Grip and quiet running of an omni wheel depend on the running surface of its small rollers. Design that surface layer.

- The wheel has a rolling radius of 50 mm; a roller's axis lies tangent at radius 41 mm. Two staggered rows put a roller every 20 degrees, and the wheel should roll without bumps.
- The layer sits on a nylon core 19.4 mm long. From the roller's middle, the core's radius is 4.5 mm at ±1 mm and tapers to 3.75 mm at ±9.5 mm.
- The roller turns in a window 19.8 mm long, whose hub-side edge is 9.8 mm from its axis.
- One roller carries up to 57 N and must not slip on its core.
- Hard floors and short carpet, indoors.
- A robot has 36, so 10,800 are needed a year.

To roll without bumps, the roller's outline must be part of the wheel's own circle. I draw it as an arc of radius 50 mm: the roller is 18 mm across at the middle and 16.2 mm at the ends.

It is 19 mm long, which spans 2 × asin(9.5/50) = 21.9 degrees of the wheel. That is more than the 20 degree pitch, so after rounding the end edges by 1.2 mm the next roller still takes over with a drop of less than 0.01 mm.

TPU grips, wears well and can be injection moulded straight over the nylon core. At 10,800 a year that saves gluing, and the core's double taper locks the layer endways. The taper also keeps the layer nearly even, 4.5 mm at the middle and 4.3 mm at the ends, so it shrinks and yields evenly.

The mould parts at the crown, where a fine groove of 0.2 mm radius keeps any flash below the running surface.

The model, in FreeCAD:

```python
"""Roller tread. A barrel whose outline is an arc of the wheel's circle, with a fine seam round its crown."""

from math import sqrt

import FreeCAD as App
import Part
from FreeCAD import Vector

OMNI_R = 50
ROLLER_D = 18
ROLLER_L = 19
CORE_D = 9
CORE_L = 19.4
ROLLER_AT = OMNI_R - ROLLER_D / 2
SEAM_R = 0.2
FILLET_R = 1.2


def core_profile():
    half = [(CORE_D / 2, 1), (CORE_D / 2 - 0.75, ROLLER_L / 2), (CORE_D / 2 - 0.75, CORE_L / 2)]
    return [(r, -z) for r, z in half[::-1]] + half


half = ROLLER_L / 2

# The end fillets touch the flat ends and the wheel's circle from inside
wheel_centre = Vector(-ROLLER_AT, 0, 0)
fillet_z = half - FILLET_R
fillet_x = sqrt((OMNI_R - FILLET_R) ** 2 - fillet_z ** 2) - ROLLER_AT
fillet_centre = Vector(fillet_x, 0, fillet_z)
outward = (fillet_centre - wheel_centre).normalize()
middle = (outward + Vector(0, 0, 1)).normalize()

flat_end = Vector(fillet_x, 0, half)
fillet_mid = fillet_centre + middle * FILLET_R
crown_end = fillet_centre + outward * FILLET_R


def below(p):
    return Vector(p.x, p.y, -p.z)


core = [Vector(r, 0, z) for r, z in core_profile()[1:-1]]
outline = Part.makePolygon([below(flat_end)] + core + [flat_end])
crown = Vector(ROLLER_D / 2, 0, 0)
profile = Part.Face(Part.Wire(outline.Edges + [
    Part.Arc(flat_end, fillet_mid, crown_end).toShape(),
    Part.Arc(crown_end, crown, below(crown_end)).toShape(),
    Part.Arc(below(crown_end), below(fillet_mid), below(flat_end)).toShape(),
]))

seam = Part.Face(Part.Wire(Part.Circle(crown, Vector(0, -1, 0), SEAM_R).toShape()))
profile = profile.cut(seam).Faces[0]

tread = profile.revolve(Vector(0, 0, 0), Vector(0, 0, 1), 360)

result = tread
Part.show(result)
```
